Design the link from shoulder to elbow of a hand controller. Measure outward from the elbow crank's face, with the arm upright.

- Shoulder: a 10 mm square drives it, seat at 6; nut, 16 across flats, from 19 to 24. The elbow's sleeve, 25 across, lies round the shaft and ends at 5.
- Elbow: 188 above, on three 12 × 21 × 5 bearings between 10 and 26, the first and last with 23 × 1.1 flanges; the forearm's face is at 27.
- Rod: 7.5 wide, from 10 to 18, parallel to the arm and ahead of it. Its 17 mm eyes swing at radius 36 about both axes, 55° either way from 3° above straight ahead. The crank's stud ends at 20.2. The forearm's stud enters the upper eye from outside; its collar, 12 across, fills the gap between eye and forearm. The rod is fitted first.
- Crank stop: 10 across, radius 42, reaching 5.5, swinging 55° either way from 10° below straight back.
- Cables: 5.6 mm connectors, from shaft to elbow. A cap on the arm's outer face covers them and the nut, on three M3 screws at radius 48.5. At the elbow a fairlead's tail, 9 wide, lies in their channel.
- Ballast: 0.76 kg of steel below the shoulder. The base's corners pass 157 below the axis.

Torque 9.2 N m; 30 a year.

The rod is there before the arm, so the arm must go over it from outside. Its whole way is therefore milled open toward the crank, which leaves a web 1 mm beyond the rod. A groove in the web clears the stud's end by 0.8 mm.

At the end of its swing the rod's inner edge comes to 36 × cos 58° - 3.75 = 15.3 mm from the centre line, so the arm's front is cut back to 14 there.

I mill it to 25.5 mm from 30 mm 6061 plate, and broach the square. The nut clamps the hub on its seat at 6, and that face squares the arm on the shaft. So it is made in one set-up with the elbow seat and the square's pilot, which keeps the axes parallel. A curved way, 5 mm deep, takes the crank's stop, and its ends limit the elbow.

Below the shoulder the arm widens to 112 mm and ends at radius 154, 3 mm clear of the base. A pocket 22.5 deep holds the ballast on two posts. A 12 mm channel under a 2 mm cover seat leads the cables to the elbow.

The part in CadQuery (millimetres):

```python
"""Upper arm, upright. x runs outward along the shoulder's axis, with the elbow crank's face at 53; y points back and z up."""

import math
import cadquery as cq

ELBOW_TRAVEL = 110
ELBOW_MID = -10
UPPER_ARM = 188
CRANK, CRANK_LEAD = 36, 7  # the rod's studs lie that many degrees under the forearm's axis
PITCH_OF = {1.6: 0.35, 2: 0.4, 2.5: 0.45, 3: 0.5, 4: 0.7, 5: 0.8}
BEARINGS = {6805: (25, 37, 7), 6801: (12, 21, 5), 6800: (10, 19, 5), 624: (4, 13, 5), 684: (4, 9, 4)}
BEARING_FLANGE = (23, 1.1)
WRIST_PIN = 4
STOP_PIN = 6
BUMPER_D = {WRIST_PIN: 7, STOP_PIN: 10}
STOP_DEPTH = 5
EDGE = 0.6
DRILL_POINT = 0.3  # height of a 118 degree point, times the diameter
COVER = 2
BEARING_PRESS = 0.01
SLEEVE_END, HUB_SPACER, HUB_RECESS = 58, 1, 27  # the elbow's sleeve reaches into the upper arm's hub
ARM_HUB_X = SLEEVE_END + HUB_SPACER
ARM_SQUARE = 10
HUB_R = 56
CRANK_WEIGHT_R = 140
ARM_X, ARM_WEIGHT_R, ARM_ROOT, ELBOW_R = (54, 79.5), 154, (25, 50), 12.7
ARM_NUT_X, ARM_WEB_X, ARM_FRONT, ARM_CHANNEL, ARM_COVER_Z, ELBOW_STOP_R = 72, 72, -15, 12, 58, 42
ARM_POCKET_X, ARM_SKIN_X, ARM_FLOOR_X, ARM_WINDOW, NUT_ROOM_R = 69, 76, 75.5, (2.5, 24, 34), 13
ARM_COVER_SCREWS = [(-10, 68), (17, 68), (-10, 140), (11.5, 140), (9.8, 171)]
BALLASTS = {"crank": (64.5, CRANK_WEIGHT_R, 27), "arm": (106, ARM_WEIGHT_R, 22.5)}  # inner edge, the weight's radius, thickness
BALLAST_WALL = 2
BALLAST_POST_D = 12
BALLAST_POST_AT = 28
BALLAST_GRIP = 12
RIB = 3
CAP_BOSS_R = 44
CAP_SCREW_R = 48.5
CAP_SCREW_ANGLE = 113
ROD_X = (63, 71)
ROD_EYE = 8.5
ARM_RELIEF, ARM_RELIEF_R = -14, 5  # the arm's face behind the rod's shank, and its blend into the way of the eye
ARM_POCKET_Z = -40  # the edge of the weight's pocket, which leaves a rib under the way of the eye
CLIP = (6, 12, 0.7, 5.3)
ELBOW_BEARINGS = (63, 74)
FAIRLEAD_GAP = 0.5
FAIRLEAD_TAIL = (9, 16)


def polar(radius, angle, centre=(0, 0)):
    return centre[0] + radius * math.cos(math.radians(angle)), centre[1] + radius * math.sin(math.radians(angle))


def circle_of(radius, count, first=0, centre=(0, 0)):
    return [polar(radius, first + 360 * k / count, centre) for k in range(count)]


CAP_SCREWS = circle_of(CAP_SCREW_R, 3, CAP_SCREW_ANGLE)
STUD_MID = 180 + CRANK_LEAD + ELBOW_MID


def facing(at):
    """The workplane square to the x axis, with (y, z) as its coordinates."""
    return cq.Workplane("YZ", origin=(at, 0, 0))


def span(at, depth, u0, u1, v0, v1, radius=0):
    block = facing(at).center((u0 + u1) / 2, (v0 + v1) / 2).rect(abs(u1 - u0), abs(v1 - v0)).extrude(depth)
    return block.edges("|X").fillet(radius) if radius else block


def discs(at, depth, points, radius):
    return facing(at).pushPoints(points).circle(radius).extrude(depth)


def slot(at, depth, a, b, width):
    du, dv = b[0] - a[0], b[1] - a[1]
    return (
        facing(at)
        .pushPoints([((a[0] + b[0]) / 2, (a[1] + b[1]) / 2)])
        .slot2D(math.hypot(du, dv) + width, width, math.degrees(math.atan2(dv, du)))
        .extrude(depth)
    )


def arc_slot(at, depth, radius, middle, travel, width, centre=(0, 0)):
    first, last = middle - travel / 2, middle + travel / 2
    inner, outer = radius - width / 2, radius + width / 2
    return (
        facing(at)
        .moveTo(*polar(inner, first, centre))
        .threePointArc(polar(inner, middle, centre), polar(inner, last, centre))
        .threePointArc(polar(width / 2, last + 90, polar(radius, last, centre)), polar(outer, last, centre))
        .threePointArc(polar(outer, middle, centre), polar(outer, first, centre))
        .threePointArc(polar(width / 2, first - 90, polar(radius, first, centre)), polar(inner, first, centre))
        .close()
        .extrude(depth)
    )


def tapped(at, points, size, depth):
    """Threaded holes with their core drill's point. A negative depth goes towards -x."""
    way, core = math.copysign(1, depth), size - PITCH_OF[size]
    drill_end = depth + way * 2 * PITCH_OF[size]
    hole = (
        cq.Workplane("XZ")
        .polyline([
            (0, 0),
            (size / 2, 0),
            (size / 2, depth),
            (core / 2, depth),
            (core / 2, drill_end),
            (0, drill_end + way * DRILL_POINT * core),
        ])
        .close()
        .revolve(360, (0, 0), (0, 1))
        .val()
    )
    return facing(at).pushPoints(points).eachpoint(lambda loc: hole.moved(loc), True)


def seat_of(number):
    return round(BEARINGS[number][1] - BEARING_PRESS, 2)  # N7


left, right = ARM_X
window = [(ARM_WINDOW[0], z) for z in ARM_WINDOW[1:]]

# hub and weight, then the taper up to the elbow
weight_z = -math.sqrt(ARM_WEIGHT_R**2 - HUB_R**2)
taper = (
    facing(left)
    .moveTo(-ARM_ROOT[0], ARM_ROOT[1] - 1)
    .lineTo(ARM_ROOT[0], ARM_ROOT[1] - 1)
    .lineTo(ELBOW_R, UPPER_ARM)
    .threePointArc((0, UPPER_ARM + ELBOW_R), (-ELBOW_R, UPPER_ARM))
    .close()
    .extrude(right - left)
)
arm = (
    facing(left)
    .moveTo(HUB_R, 0)
    .threePointArc((0, HUB_R), (-HUB_R, 0))
    .lineTo(-HUB_R, weight_z)
    .threePointArc((0, -ARM_WEIGHT_R), (HUB_R, weight_z))
    .close()
    .extrude(right - left)
    .union(taper)
    .edges(cq.selectors.BoxSelector(
        (left, -ARM_ROOT[0] - 2, ARM_ROOT[1] - 2), (right, ARM_ROOT[0] + 2, ARM_ROOT[1] + 2)
    ))
    .fillet(7)
    .faces(">X")
    .edges()
    .chamfer(EDGE)
)

# what the rod and its two eyes sweep, from stop to stop
depth = ARM_WEB_X - left
rod_room = (
    span(left, depth, -HUB_R - 5, ARM_FRONT, -32, CRANK)
    .union(span(left, depth, -HUB_R - 5, ARM_RELIEF, CRANK, UPPER_ARM))
    .union(arc_slot(left, depth, CRANK, STUD_MID, ELBOW_TRAVEL + 2, 2 * ROD_EYE + 1.5))
    .union(arc_slot(left, depth, CRANK, STUD_MID, ELBOW_TRAVEL + 2, 2 * ROD_EYE + 1.5, (0, UPPER_ARM)))
    .edges("|X")
    .edges(cq.selectors.NearestToPointSelector((left + depth / 2, ARM_RELIEF, CRANK)))
    .fillet(ARM_RELIEF_R)
)
arm = arm.cut(rod_room)
# way of the crank stud's end and its clip
arm = arm.cut(arc_slot(left, ROD_X[1] + 3 - left, CRANK, STUD_MID, ELBOW_TRAVEL + 2, CLIP[1] + 2))

# seat of the cover, cable channel, and its window under the cap
depth = ARM_FLOOR_X - left
arm = (
    arm.cut(span(left, COVER, -HUB_R, HUB_R, ARM_COVER_Z - 0.2, UPPER_ARM + 2 * ELBOW_R))
    .cut(slot(left, depth, *window, ARM_CHANNEL))
    .cut(slot(left, depth, window[1], (0, 60), ARM_CHANNEL))
    .cut(slot(left, depth, (0, 60), (0, UPPER_ARM - 20), ARM_CHANNEL))
    .cut(span(left, depth, 0, 14.5, ARM_COVER_SCREWS[1][1] + 5, ARM_COVER_SCREWS[3][1] - 5, 5.2))
    .cut(slot(left, right - left, *window, ARM_CHANNEL))
    .cut(slot(
        left, ELBOW_BEARINGS[0] - 0.5 - left,
        (0, UPPER_ARM - 20), (0, UPPER_ARM), FAIRLEAD_TAIL[0] + FAIRLEAD_GAP,
    ))
    .cut(tapped(left + COVER, ARM_COVER_SCREWS, 2.5, 7))
)

# way of the stop pin, whose ends stop the elbow, a little past the joint's travel
arm = arm.cut(arc_slot(
    left, STOP_DEPTH, ELBOW_STOP_R, ELBOW_MID,
    ELBOW_TRAVEL + 1 - math.degrees(1 / ELBOW_STOP_R), BUMPER_D[STOP_PIN] + 1,
))

# the pocket of the ballast, with the two posts that it is screwed to
start, radius, thickness = BALLASTS["arm"]
half, tip_r = HUB_R - BALLAST_WALL, radius - BALLAST_WALL
tip_z = -math.sqrt(tip_r**2 - half**2)
ballast_pocket = (
    facing(left)
    .moveTo(half, -start)
    .lineTo(-half, -start)
    .lineTo(-half, tip_z)
    .threePointArc((0, -tip_r), (half, tip_z))
    .close()
    .extrude(thickness)
    .edges("|X")
    .fillet(8.3)
)
ballast_posts = [(s * BALLAST_POST_AT, RIB - (start + radius) / 2) for s in (-1, 1)]
arm = (
    arm.cut(ballast_pocket)
    .union(discs(left + BALLAST_GRIP, thickness - BALLAST_GRIP, ballast_posts, BALLAST_POST_D / 2))
    .cut(tapped(left + BALLAST_GRIP, ballast_posts, 5, 9.5))
)

# pockets of the weight, and the hub's recess
arm = (
    arm.cut(span(
        left, right - left - RIB,
        RIB - HUB_R, HUB_R - RIB, RIB - start, -ELBOW_STOP_R - 2 * RIB - 3, 8.3,
    ))
    .cut(span(left, ARM_POCKET_X - left, RIB - HUB_R, 3, -HUB_R - 10, ARM_POCKET_Z, 5.2))
    .cut(discs(left, ARM_HUB_X - left, [(0, 0)], HUB_RECESS / 2))
)

# recess under the cap: shallow over the rod's room
recess_r, recess_y = CAP_BOSS_R - RIB, RIB - ROD_EYE - 3
recess_z = math.sqrt(recess_r**2 - recess_y**2)
nut_recess = (
    facing(right)
    .moveTo(recess_y, -recess_z)
    .threePointArc((recess_r, 0), (recess_y, recess_z))
    .close()
    .extrude(ARM_NUT_X - right)
    .edges("|X")
    .fillet(5.2)
)
arm = (
    arm.cut(nut_recess)
    .cut(discs(right, ARM_NUT_X - right, [(0, 0)], NUT_ROOM_R))
    .cut(discs(right, ARM_SKIN_X - right, [(0, 0)], recess_r))
    .cut(arc_slot(right, ARM_SKIN_X - right, CAP_BOSS_R + 2, CAP_SCREW_ANGLE + 60, 88, 12))
    .cut(arc_slot(right, left + RIB - right, 25.5, -30, 100, 18))
)
for middle, length in ((208, 32), (272, 30)):
    # between the cap's screws
    arm = arm.cut(arc_slot(right, ARM_POCKET_X - right, CAP_BOSS_R + 2, CAP_SCREW_ANGLE + middle, length, 12))
arm = arm.cut(facing(left).rect(ARM_SQUARE, ARM_SQUARE).extrude(right - left))

# one bore for a pair of flanged bearings, back to back
flange_r, seat_r = (BEARING_FLANGE[0] + 0.2) / 2, seat_of(6801) / 2
first, second = ELBOW_BEARINGS[0] + BEARING_FLANGE[1], ELBOW_BEARINGS[1] + 5 - BEARING_FLANGE[1]
elbow_bore = (
    cq.Workplane("XY", origin=(0, 0, UPPER_ARM))
    .polyline([
        (left, 0),
        (left, flange_r),
        (first, flange_r),
        (first, seat_r + 0.3),
        (first + 0.3, seat_r),
        (second - 0.3, seat_r),
        (second, seat_r + 0.3),
        (second, flange_r),
        (right, flange_r),
        (right, 0),
    ])
    .close()
    .revolve(360, (0, 0), (1, 0))
)
arm = (
    arm.cut(elbow_bore)
    .cut(discs(right, ARM_WEB_X - right, CAP_SCREWS[:1], 3 / 2))
    .cut(tapped(right, CAP_SCREWS[1:], 3, -6.5))
)

result = arm
```
